A welding positioner's tilt gearmotor hangs on a cradle between the arm's two side plates. The cradle slides to tension the drive chain. Design its end plate on the side away from the chain.

Distances run backward from the tilt axis, and up or down from the chain's centre line.

- Four M12 bolts through the side plate, at 327 and 417 mm, 82 mm up and down, clamp it. With a new chain the cradle stands so; it must slide 16 mm back for wear and 4 mm forward for fitting.
- The cradle's 70 mm square tube meets it at 396 mm.
- Two M8 screws push its front edge backward, 92 mm up and down, 9 mm from the side plate. The bar that holds them ends at 292 mm.
- Shims of 1 mm go between it and the side plate; it must be possible to force that gap open.
- Chain load here: up to 3.5 kN.
- Volume: 40 a year.

The plate must clamp, slide and be pushed on its edge. The edge sets the thickness: with the 1 mm shim, 15 mm of S355 has its middle 8.5 mm from the side plate, so the M8 screws press almost on its centre. Four clamped M12 bolts hold 3.5 kN by friction.

It measures 155 x 204 mm and runs from 297 to 452 mm, 5 mm behind the screws' bar. Four slots, 14 mm wide and 34 mm long, let the bolts' centres lie anywhere from 311 to 331 mm and from 401 to 421 mm: 16 mm for wear and 4 mm for fitting. The slots stand 40 mm above and below the tube, which leaves room for nuts and washers.

Two M6 threads, at 333 mm and 42 mm up and down, take jack screws that push against the side plate while the shims go in.

Outline and slots are laser-cut, and the threads are tapped. The tube is welded on.

CAD program (CadQuery, mm):

```python
"""Cradle end."""

import cadquery as cq

SIDES = (-1, 1)  # below, above the chain's centre line
CRADLE_BOLTS = [(x, s * 82) for x in (-327, -417) for s in SIDES]
CRADLE_T, CRADLE_FRONT, CRADLE_BACK, CRADLE_HALF, CRADLE_R = 15, -297, -452, 102, 6
SLOT_W, SLOT_TRAVEL, TAKE_UP = 14, 20, 16  # the take-up covers 2% of chain wear
CRADLE_SLOTS = [(x + TAKE_UP - SLOT_TRAVEL / 2, z) for x, z in CRADLE_BOLTS]
JACK_SCREWS = [(-333, s * 42) for s in SIDES]


def cradle_slots():
    """With a new chain the bolts stand near the back of these."""
    return (
        cq.Workplane("XY")
        .pushPoints(CRADLE_SLOTS)
        .slot2D(SLOT_TRAVEL + SLOT_W, SLOT_W)
        .extrude(CRADLE_T)
    )


result = (
    cq.Workplane("XY")
    .box(CRADLE_FRONT - CRADLE_BACK, 2 * CRADLE_HALF, CRADLE_T, centered=(True, True, False))
    .translate(((CRADLE_FRONT + CRADLE_BACK) / 2, 0, 0))
    .edges("|Z")
    .fillet(CRADLE_R)
    .cut(cradle_slots())
    .pushPoints(JACK_SCREWS)
    .circle(6 / 2)  # M6
    .cutBlind(CRADLE_T)
)
```
